An air motor of 38 mm diameter sits in a spindle housing and must be held against a shoulder and its sealing ring, while supply air pushes it back with about 150 N. From the housing's rear end, an M40x1 internal thread runs 9 mm deep, a relief 2 mm long and 40.4 mm across follows, the bore beyond is 38.1 mm, and the motor's rear face, with an 18 mm exhaust opening in its centre, lies 12 mm in. The exhaust, about 1,000 litres of free air a minute, must pass; nothing may stand out of the housing, since its end comes down on a flat floor, in which a G1/2 exhaust valve lies opposite the opening; and 20 are needed a year, each removable for service.

The thread is there and the motor is round, so a threaded ring holds it. The spindle shakes at work, so a drop of low-strength thread locker keeps the ring from working loose and still lets it be unscrewed. I turn it from 303 stainless, since the exhaust air is damp.

It is 11.5 mm long in all: 8.5 mm of M40x1, then a 3 mm nose, 37 mm across, that enters the 38.1 mm bore and presses on the motor's rim. Screwed home, its outer face lies 0.5 mm inside the housing's end. The ring stops on the motor, so a 12 mm ring, flush with the end, would stand out by 0.2 mm if the motor were 0.2 mm too long; this one would still lie 0.3 mm inside.

A 20 mm bore leaves the 18 mm exhaust opening free. At 1,000 l/min the air passes at about 53 m/s, which costs little pressure.

There is no room for a hexagon outside, so two 4 mm holes on a 29 mm circle take a pin spanner. They are 5 mm deep and blind, leaving the pressing face whole. Bore, nose and thread are cut in one chucking, so the nose presses squarely on the motor.

The part in build123d (millimetres):

```python
"""End plug. Its outer face lies at z = -65.5, 0.5 inside the housing's rear end; z runs into the housing."""

import math
from build123d import *

FEED_RANGE = [-14, 66]
FLOOR_W = -80
LIFT_W = FLOOR_W - FEED_RANGE[0]
AIR_MOTOR_W = -54
UP = (0, 0, 1)
COARSE = {3: 0.5, 4: 0.7, 5: 0.8, 6: 1, 8: 1.25, 10: 1.5, 12: 1.75, 14: 2}
HOLE_TABLE = []  # every hole of the pieces built so far, as on a drawing


def at(point, z=UP, x=None):
    return Plane(origin=point, x_dir=x, z_dir=z).location


def polar(r, angle, centre=(0, 0)):
    return centre[0] + r * math.cos(math.radians(angle)), centre[1] + r * math.sin(math.radians(angle))


def bolt_circle(pcd, count, start=0, centre=(0, 0)):
    return [polar(pcd / 2, start + 360 * k / count, centre) for k in range(count)]


def on_z(z, points):
    return [(x, y, z) for x, y in points]


def outline(*corners):
    """A face from its corners. A third number rounds the corner, or chamfers it if negative."""
    points, ends = [Vector(*c[:2]) for c in corners], []
    for k, corner in enumerate(corners):
        size = corner[2] if len(corner) > 2 else 0
        p = points[k]
        a, b = (points[k - 1] - p).normalized(), (points[(k + 1) % len(points)] - p).normalized()
        half = math.radians(a.get_angle(b)) / 2
        back = size / math.tan(half) if size > 0 else -size
        ends.append((p + a * back, p + (a + b).normalized() * (size / math.sin(half) - size) if size > 0 else None, p + b * back))
    edges = []
    for (start, middle, end), following in zip(ends, ends[1:] + ends[:1]):
        if (end - start).length > 1e-6:
            edges.append(Edge.make_three_point_arc(start, middle, end) if middle else Edge.make_line(start, end))
        if (following[0] - end).length > 1e-6:
            edges.append(Edge.make_line(end, following[0]))
    face = Face(Wire(edges))
    return face if face.normal_at().Z > 0 else -face


def turned(*corners, axis=Axis.Z):
    """Half the section of a round piece, from (diameter, position) corners. A third number is a chamfer, or a radius if negative."""
    face = outline(*[(c[0] / 2, c[1], -c[2] if len(c) > 2 else 0) for c in corners])
    return face if axis == Axis.Y else Plane.XZ * face


def tap_drill(d, pitch):
    return round(d - pitch + 0.01, 1) if d - pitch < 10 else round(d - pitch - 0.01, 1) if d < 14.5 else round((d - pitch) * 2) / 2


def before_reaming(d):
    return round(d - 0.2, 1) if d <= 13 else math.ceil((d - 0.6) * 2 - 1e-6) / 2


def hole(kind, points, along, d, depth, through=False, pitch=None, pilot=None, sink=0, counterbore=None):
    """Cuts holes that start at the points. kind: drill, flat (flat-bottomed), tap, ream or bore; pilot: how deep the drill before it goes."""
    core, bottom = d, depth
    if kind == "tap":
        pitch = pitch or COARSE[d]
        core, bottom = tap_drill(d, pitch), pilot or depth + (0 if through else round(3 * pitch, 1))
    elif kind == "ream" and not through or pilot:
        core, bottom = before_reaming(d), pilot or depth + 0.6
    if kind in ("ream", "bore"):
        sink = sink or d + (0.6 if d < 10 else 1)
    mouth = [(sink, 0), (d, (d - sink) / 2)] if sink else [(d, 0)]
    if counterbore:
        mouth = [(counterbore[0], 0), (counterbore[0], -counterbore[1]), (d, -counterbore[1])]
    point = 0 if through or kind in ("flat", "bore") else core / 2 / math.tan(math.radians(59))
    below = [(core, -depth), (core, -bottom)] if bottom > depth else []
    cutter = Solid.revolve(turned((0, 0), *mouth, (d, -depth), *below, (0, -bottom - point)), 360, Axis.Z)
    with Locations(*[at(p, -Vector(along)) for p in points]):
        add(cutter, mode=Mode.SUBTRACT)
    HOLE_TABLE.extend(dict(kind=kind, at=tuple(p), along=tuple(along), d=d, depth=depth, through=through, pitch=pitch, core=core, bottom=bottom,
                           sink=sink, counterbore=counterbore) for p in points)


PLUG_THREAD = 9  # the depth of the housing's thread
PLUG_GAP = 0.5  # how far the plug lies inside the housing's end, so that a long motor doesn't push it out
PLUG_FACE_W = LIFT_W + PLUG_GAP

with BuildPart() as part:
    revolve(turned((20, PLUG_FACE_W, 0.5), (40, PLUG_FACE_W, 0.7), (40, LIFT_W + PLUG_THREAD, 0.7), (37, LIFT_W + PLUG_THREAD), (37, AIR_MOTOR_W, 0.4), (20, AIR_MOTOR_W, 0.5)), Axis.Z)
    hole("drill", on_z(PLUG_FACE_W, bolt_circle(29, 2)), UP, 4, 5)

result = part.part
```
